Inside a model crawler's greased gearbox, this gear passes the idler shaft's torque to the rear axle's wheel.

- Shaft: 4.98 mm with one flat 1.98 mm from its axis.
- Mating wheel: 46 teeth, 32 pitch (module 0.794), 20° pressure angle, profile shift −0.25, at a centre distance of 26.39 mm; it must turn 2.19 times slower than this gear.
- Axial room, from the thrust pad at one end: the gearbox wall stands at 5.15 mm, with an 8.4 mm hole round the shaft. Behind it, at 6.15 mm, is a sealed ball bearing whose inner ring is 6.6 mm across; the seal round it, which stands still, begins at 6.7 mm. The gear should float slightly between pad and bearing.
- Torque: 0.72 N m with the motor stalled.
- Quantity: 5,000 a year.

A ratio of 2.19 to 46 teeth gives 21 teeth, and the centre distance then needs no profile shift on this gear. I thin the teeth by 0.08 mm for backlash.

At stall the tooth force is 0.72 N m / 8.33 mm = 86 N. On a 4.1 mm face that is about 80 MPa at the root, well within hardened sintered steel. Pressing from powder forms teeth, hubs and D-shaped bore in one stroke, with no cutting.

The gearbox wall sets the tooth width: the teeth must stop short of it, while the gear has to reach the bearing behind. So one hub is long, 1.25 mm, and passes through the 8.4 mm hole. It is 6.8 mm across near its end, tapering up to about 7.2. With a plain end it would overlap the bearing's seal by 0.05 mm all round and rub on it, so the end's rim has a 0.2 mm chamfer, which leaves a face 6.4 mm across that bears on the inner ring alone. The other hub, chamfered alike, is 0.5 mm long and meets the thrust pad. Over both hubs the gear is 5.85 mm long, which leaves 0.3 mm of float. The bore is 5.04 mm with its flat at 2.02, so it slides on and the flat drives it.

The model, in build123d:

```python
"""Rear pinion."""

from functools import cache
from math import acos, cos, degrees, pi, radians, sin, sqrt, tan
from build123d import *

SHAFT, FLAT = 5, 2  # drive shafts, and their flats from the axis: one in the transmission, two in the axles
D_HOLE, D_FLAT = SHAFT + 0.04, FLAT + 0.02  # in the gears
RING_D = 6.4
MODULE = 25.4 / 32
REAR_PINION = 21
GEAR_W, HUB, LONG_HUB, END_FLOAT, BACKLASH = 6, 0.5, 1.4, 0.15, 0.08
X, Y, Z = Vector(1, 0, 0), Vector(0, 1, 0), Vector(0, 0, 1)
AXES = {"x": (Plane.YZ, X), "y": (Plane.XZ, Y), "z": (Plane.XY, Z)}
CUT = Mode.SUBTRACT


def polar(r, angle, at=(0, 0)):
    return at[0] + r * cos(radians(angle)), at[1] + r * sin(radians(angle))


def rounded(corners, closed=True):
    """Lines through corners (u, v) or (u, v, radius), and the arcs that round them."""
    points, stops, edges = [Vector(c[0], c[1]) for c in corners], [], []
    for i, corner in enumerate(corners):
        p = points[i]
        if len(corner) < 3 or not corner[2]:
            stops.append((p, None, p))
            continue
        a, b = (points[i - 1] - p).normalized(), (points[(i + 1) % len(points)] - p).normalized()
        half = acos(a.dot(b)) / 2
        run = corner[2] / tan(half)
        stops.append((p + a * run, p + (a + b).normalized() * (corner[2] / sin(half) - corner[2]), p + b * run))
    for i, (start, middle, end) in enumerate(stops):
        if middle is not None:
            edges.append(Edge.make_three_point_arc(start, middle, end))
        following = stops[(i + 1) % len(stops)][0]
        if (closed or i + 1 < len(stops)) and (following - end).length > 1e-6:
            edges.append(Edge.make_line(end, following))
    return Wire(edges)


def outline(*corners):
    return Face(rounded(corners))


def d_hole(d=SHAFT, flat=FLAT):
    """A round hole with its flat toward +u."""
    half = sqrt(d * d / 4 - flat * flat)
    return Face(Wire([Edge.make_three_point_arc((flat, half), (-d / 2, 0), (flat, -half)), Edge.make_line((flat, -half), (flat, half))]))


def prism(axis, start, end, face, draft=0):
    """A sketch in (y, z), (x, z) or (x, y), drawn along the third axis; draft narrows it toward the end."""
    plane, way = AXES[axis]
    solid = Solid.extrude((plane * face).moved(Location(way * start)), way * (end - start))
    if draft:
        walls = [f for f in solid.faces() if abs(f.normal_at().dot(way)) < 0.5]
        solid = solid.draft(walls, Plane(way * start, z_dir=way * (end - start)), draft)
    return solid


def pad(axis, start, end, face, draft=0, mode=Mode.ADD):
    add(prism(axis, start, end, face, draft), mode=mode)


def pocket(axis, start, end, face, draft=0):
    pad(axis, start, end, face, draft, CUT)


def turned(*profile, at=Plane.XY, mode=Mode.ADD):
    """Revolves corners (radius, height) about the plane's normal."""
    add(at * Solid.revolve(Plane.XZ * outline(*profile), 360, Axis.Z), mode=mode)


def half_tooth(module, teeth, r, shift, pressure=20):
    """Half the angle that an involute tooth takes at radius r."""
    alpha, involute = radians(pressure), lambda a: tan(a) - a
    base = module * teeth / 2 * cos(alpha)
    return degrees((pi / 2 + 2 * shift * tan(alpha) - BACKLASH / module) / teeth + involute(alpha) - involute(acos(base / max(r, base))))


def gear_outline(module, teeth, shift=0):
    """Involute teeth, the first on +u."""
    pitch = module * teeth / 2
    root, tip = pitch + module * (shift - 1.25), pitch + module * (shift + 1)
    foot = max(root + 0.1, pitch * cos(radians(20)))
    flank = [(r, half_tooth(module, teeth, r, shift)) for r in (foot, (foot + tip) / 2, tip)]
    heel, edges = flank[0][1] + degrees(0.04 / root), []
    for k in range(teeth):
        a = 360 * k / teeth
        rise, fall = [polar(r, a - h) for r, h in flank], [polar(r, a + h) for r, h in flank[::-1]]
        edges += [Edge.make_line(polar(root, a - heel), rise[0]), Edge.make_three_point_arc(*rise), Edge.make_line(rise[2], fall[0])]
        edges += [Edge.make_three_point_arc(*fall), Edge.make_line(fall[2], polar(root, a + heel))]
        edges.append(Edge.make_line(polar(root, a + heel), polar(root, a + 360 / teeth - heel)))
    return Face(Wire(edges))


def gear_hub(root, face):
    """The long one faces the bearing's inner ring, the short one the thrust pad."""
    r, rim = RING_D / 2 + 0.2, 0.2 if root > face else -0.2  # the rim's chamfer keeps the long one off the bearing's seal
    turned((0, face), (r - 0.2, face), (r, face + rim), (r + 0.05 + abs(face - root) / 10, root), (0, root))


@cache
def make_gear(module, teeth, shift=0, hubs=2, hub=HUB, bore=d_hole):
    with BuildPart() as part:
        pad("z", HUB, GEAR_W - hub, gear_outline(module, teeth, shift))
        for root, face in ((GEAR_W - hub, GEAR_W - END_FLOAT), (HUB, 0))[:hubs]:
            gear_hub(root, face)
        pocket("z", 0, GEAR_W, bore(D_HOLE, D_FLAT))
    return part.part


result = make_gear(MODULE, REAR_PINION, hub=LONG_HUB)
```
